- Job: carry a micro servo's motor, sensor and lower gear bearings between two covers.
- Datum: case centre, z from the base. Covers meet it at z 6.3 and 17.0, outline 23.4 x 12.2, walls 1.05 mm.
- 1.0 mm case screws pass at (±10.25, ±4.65).
- Motor: axis x 6.33, 10 mm round with flats 8 mm apart facing ±x; front face z 15.9, boss 4.0 x 0.6.
- Sensor: x -10.0 to 0.7, 8.6 wide, z 11.4 to 14.4, its two corners at -x cut off 2.0 x 2.0 to clear the screw posts. Two side hooks, 2.2 wide, at x -5.5 latch at z 17.15.
- Turning spindle: 1.3 mm, x -5.5, up to 33 N sideways; the gear on it starts at z 18.35.
- Fixed pin: 1.0 mm, x 0.5, from z 15.55 up; its 10.0 mm gear spans z 17.25 to 18.05.
- Lead: ribbon 3.3 x 1.1, leaving at -x, top at z 6.3.
- -10 to 50 °C; 200,000 a year.

One moulding should set all three axes, so I put a 1.1 mm deck across the top of a tube and core it from both ends. ABS holds size well.

The spindle needs more length than the deck gives. A boss rising 1.3 mm makes the bearing 2.4 mm long, or 2.1 past its lead-in: 33 / (1.3 x 2.1) = 12 MPa on its closed side. The boss has a 1.6 mm radius, but the pin's gear comes within 1 mm of the spindle's axis, so the boss is cut open 55 degrees each way on that side, where the pressure is higher.

The pin is pressed in with 0.015 mm of interference, in a boss that reaches below the deck. Four ribs grip the motor and four the sensor. Each carries a bead that is crushed by 0.05 mm, so size tolerance doesn't become play. Ribs under the deck seat the sensor and stiffen the deck. Lips 0.8 mm high locate the top cover.

CAD program (CadQuery, mm):

```python
"""Middle case."""

from math import cos, radians, sin, tan
import cadquery as cq

LENGTH, WIDTH = 23.4, 12.2
SEAM = 6.3
DECK = 17.0
CORNER_R = 0.8
EDGE_R = 0.3
SEAM_EDGE = 0.1
DRAFT = 0.6
WALL = 1.05
DECK_T = 1.1
PLAY, ROOM = 0.05, 0.1  # running gap, and gap round a bought part
LIP_T, LIP_H, LIP_FROM = 1.05, 0.8, 7.3
RIB_T, SIDE_RIBS_X, END_RIBS_Y, DECK_RIBS_X = 1.0, (-7.3, -0.9), 2.3, (-7.3, -3.7, 0.0)
CRUSH, CRUSH_R, CRUSH_LEAD = 0.05, 0.3, 1.0  # beads that grip motor and sensor: bite, radius, lead-in
COLLAR_OUT = 1.3
COLLAR_WALL = 0.95
WIRE_D = 1.1
LEAD_SLOT_W = 3 * WIRE_D + 0.1
SCREW_X = 10.25
SCREW_Y = 4.65
SCREW_CLEAR = 1.1
POST_R = 1.55
SCREWS = [(sx * SCREW_X, sy * SCREW_Y) for sx in (-1, 1) for sy in (-1, 1)]
STAGE_1_MODULE, STAGE_1_PINION, STAGE_1_WHEEL = 0.2, 9, 49
OUTPUT_X = -5.5
PIN_X = OUTPUT_X + 6.0
MESH_GROWTH = 0.03  # room in the first mesh for the pinion to grow on its shaft, and for both gears to take up damp
MOTOR_X = PIN_X + STAGE_1_MODULE * (STAGE_1_PINION + STAGE_1_WHEEL) / 2 + MESH_GROWTH
WHEEL_GAP = 0.3
GEAR_1_FACE = 0.8
GEAR_1_Z = DECK + 0.25
GEAR_2_Z = GEAR_1_Z + GEAR_1_FACE + WHEEL_GAP
PIN_D = 1.0
PIN_L = 11.8
PIN_Z = 15.55
PIN_BOSS_R = 1.25
BORE_PLAY = 0.03
SEAT_PLAY = 0.02
PRESS = 0.015
BLEND_R = 0.25
LEAD_IN = 0.3
SPINDLE_D = 1.3
SPINDLE_BOSS_R, SPINDLE_BOSS_GAP = 1.6, 55  # the boss is open so many degrees each way toward gear 1
MOTOR_D = 10.0
MOTOR_FLATS = 8.0
MOTOR_NOSE_D = 4.0
MOTOR_RIB_ANGLE = 120
POT_TOP = 14.4
POT_H = 3.0
POT_W = 8.6
POT_X0 = -10.0
HOOK_W = 2.2
HOOK_T = 0.5
HOOK_BARB = 0.3


def level(z, x=0.0):
    return cq.Workplane("XY", origin=(x, 0, z))


def polar(r, angle):
    return r * cos(angle), r * sin(angle)


def cone(r1, r2, height, x, z):
    """A cone that stands on the case's centre line, r1 at its foot."""
    return cq.Workplane(obj=cq.Solid.makeCone(r1, r2, height, cq.Vector(x, 0, z), cq.Vector(0, 0, 1)))


def corner_blocks(r):
    """Four blocks that run from a radius r round each screw out past the case's corner."""
    centres = [(x + (3 - r) * x / SCREW_X, y + (3 - r) * y / SCREW_Y) for x, y in SCREWS]
    return cq.Sketch().push(centres).rect(6, 6).reset().vertices().fillet(r)


def room(z, height, inset=0.0, taper=0.0):
    """The inside of the case from z on, between its four screw posts."""
    posts = level(z).placeSketch(corner_blocks(POST_R + inset)).extrude(height, taper=-taper)
    return (
        level(z)
        .rect(LENGTH - 2 * (WALL + inset), WIDTH - 2 * (WALL + inset))
        .extrude(height, taper=taper)
        .cut(posts)
    )


def lean(depth):
    return abs(depth) * tan(radians(DRAFT))


def motor_pocket(z, depth):
    """Relieves the walls and posts round the motor's can."""
    r = MOTOR_D / 2 + PLAY
    return (
        level(z, MOTOR_X)
        .rect(MOTOR_FLATS + 0.4, WIDTH)
        .extrude(depth, taper=DRAFT)
        .intersect(cone(r + lean(depth), r, depth, MOTOR_X, z))
    )


def crush_rib(x, y, angle, depth, foot, grips_from):
    """A rib down from the deck to foot. It stands behind the point x, y of a bought part's side, which faces that angle; its bead bites that side."""
    under = DECK - DECK_T
    bead = (
        cq.Workplane("XZ", origin=(CRUSH_R - CRUSH, 0, 0))
        .polyline([(0, grips_from - CRUSH_LEAD), (CRUSH_R, grips_from), (CRUSH_R, under), (0, under)])
        .close()
        .revolve(360, (0, 0, 0), (0, 1, 0))
    )
    return (
        level(under, ROOM + depth / 2)
        .rect(depth, RIB_T)
        .extrude(foot - under, taper=DRAFT)
        .union(bead)
        .rotate((0, 0, 0), (0, 0, 1), angle)
        .translate((x, y, 0))
    )


def collar(height):
    """The part of the lead collar that lies above the seam."""
    length = WALL / 2 + COLLAR_OUT
    outline = (
        cq.Sketch()
        .push([(WALL / 2 - LENGTH / 2 - length / 2, 0)])
        .rect(length, LEAD_SLOT_W + 2 * COLLAR_WALL)
        .reset()
        .vertices("<X")
        .fillet(EDGE_R + 0.1)
    )
    return level(SEAM).placeSketch(outline).extrude(height, taper=DRAFT).faces(">Z").edges().fillet(EDGE_R)


under = DECK - DECK_T
shell_outline = cq.Sketch().rect(LENGTH, WIDTH).vertices().fillet(CORNER_R)
case = level(SEAM).placeSketch(shell_outline).extrude(DECK - SEAM, taper=DRAFT)
# Broken edges mark the two seams
case = case.faces("<Z or >Z").edges().chamfer(SEAM_EDGE)
# Upper bar of the lead collar
case = case.union(collar(COLLAR_WALL))
# Motor and sensor bay
case = case.cut(room(SEAM, under - SEAM, taper=DRAFT).faces(">Z").edges().fillet(BLEND_R))
case = case.cut(motor_pocket(SEAM, under - SEAM))
# Crush ribs grip the motor by its flat and its flanks, and the sensor by its sides
for s in (-1, 1):
    flank_x, flank_y = polar(MOTOR_D / 2, radians(s * MOTOR_RIB_ANGLE))
    case = case.union(
        crush_rib(MOTOR_X + flank_x, flank_y, s * MOTOR_RIB_ANGLE, RIB_T + 0.3, SEAM, SEAM + 2 * CRUSH_LEAD)
    )
    case = case.union(
        crush_rib(MOTOR_X + MOTOR_FLATS / 2, s * END_RIBS_Y, 0, RIB_T - 0.3, SEAM, SEAM + 2 * CRUSH_LEAD)
    )
    for x in SIDE_RIBS_X:
        case = case.union(crush_rib(x, s * POT_W / 2, s * 90, RIB_T, SEAM - LIP_H, POT_TOP - POT_H))
# Two plain ribs guide the sensor's end
guides = (
    level(under)
    .pushPoints([(POT_X0 - 2 * ROOM - RIB_T / 2, s * END_RIBS_Y) for s in (-1, 1)])
    .rect(RIB_T, RIB_T)
    .extrude(SEAM - under, taper=DRAFT)
)
case = case.union(guides)
# The sensor's side ribs run on into the bottom cover and locate it
case = case.cut(level(SEAM).rect(LENGTH, WIDTH).extrude(-LIP_H).cut(room(SEAM, -LIP_H, PLAY)))
# Deck ribs bear a push on the shaft and seat the sensor; the gear pin's boss
deck_ribs = (
    level(POT_TOP)
    .pushPoints([(x, 0) for x in DECK_RIBS_X])
    .rect(RIB_T, WIDTH - 2 * WALL)
    .extrude(under - POT_TOP)
)
case = case.union(deck_ribs)
case = case.union(level(POT_TOP, PIN_X).circle(PIN_BOSS_R).extrude(under - POT_TOP))
# Lips that locate the top cover
lips = (
    room(DECK, LIP_H, PLAY)
    .faces(">Z")
    .edges()
    .chamfer(LEAD_IN)
    .cut(room(DECK, LIP_H, PLAY + LIP_T))
    .cut(level(DECK).rect(2 * LIP_FROM, WIDTH).extrude(LIP_H))
)
case = case.union(lips)
# Spindle boss, open toward gear 1, and gear 1's thrust face
rim = [polar(SPINDLE_BOSS_R, radians(a)) for a in (SPINDLE_BOSS_GAP, 180, 360 - SPINDLE_BOSS_GAP)]
spindle_boss = (
    level(DECK, OUTPUT_X)
    .moveTo(*rim[0])
    .threePointArc(rim[1], rim[2])
    .lineTo(0, 0)
    .close()
    .extrude(GEAR_2_Z - PLAY - DECK)
)
case = case.union(spindle_boss)
case = case.union(level(DECK, PIN_X).circle(PIN_BOSS_R).extrude(GEAR_1_Z - PLAY - DECK))
# The three axes
case = case.cut(level(under, OUTPUT_X).circle((SPINDLE_D + BORE_PLAY) / 2).extrude(GEAR_2_Z - under))
case = case.cut(cone(SPINDLE_D / 2 + LEAD_IN, SPINDLE_D / 2, LEAD_IN, OUTPUT_X, under))
case = case.cut(level(PIN_Z, PIN_X).circle((PIN_D - PRESS) / 2).extrude(PIN_L))
case = case.cut(cone(PIN_D / 2 - PLAY, PIN_D / 2 + LEAD_IN / 2, LEAD_IN, PIN_X, GEAR_1_Z - PLAY - LEAD_IN))
case = case.cut(level(under, MOTOR_X).circle((MOTOR_NOSE_D + SEAT_PLAY) / 2).extrude(DECK_T))
case = case.cut(cone(MOTOR_NOSE_D / 2 + LEAD_IN / 2, MOTOR_NOSE_D / 2, LEAD_IN / 2, MOTOR_X, under))
# Windows for the sensor's hooks
window = HOOK_T + HOOK_BARB + 0.3
windows = (
    level(DECK)
    .pushPoints([(OUTPUT_X, s * (POT_W / 2 - HOOK_T - PLAY + window / 2)) for s in (-1, 1)])
    .rect(HOOK_W + 0.2, window)
    .extrude(-(DECK_T + BLEND_R))
)
case = case.cut(windows)
# Screw holes, drafted from both ends
half, r = (DECK - SEAM) / 2, SCREW_CLEAR / 2
screw_hole = (
    cq.Workplane("XZ")
    .polyline([(0, SEAM), (r + lean(half), SEAM), (r, SEAM + half), (r + lean(half), DECK), (0, DECK)])
    .close()
    .revolve(360, (0, 0, 0), (0, 1, 0))
)
for x, y in SCREWS:
    case = case.cut(screw_hole.translate((x, y, 0)))

result = case
```
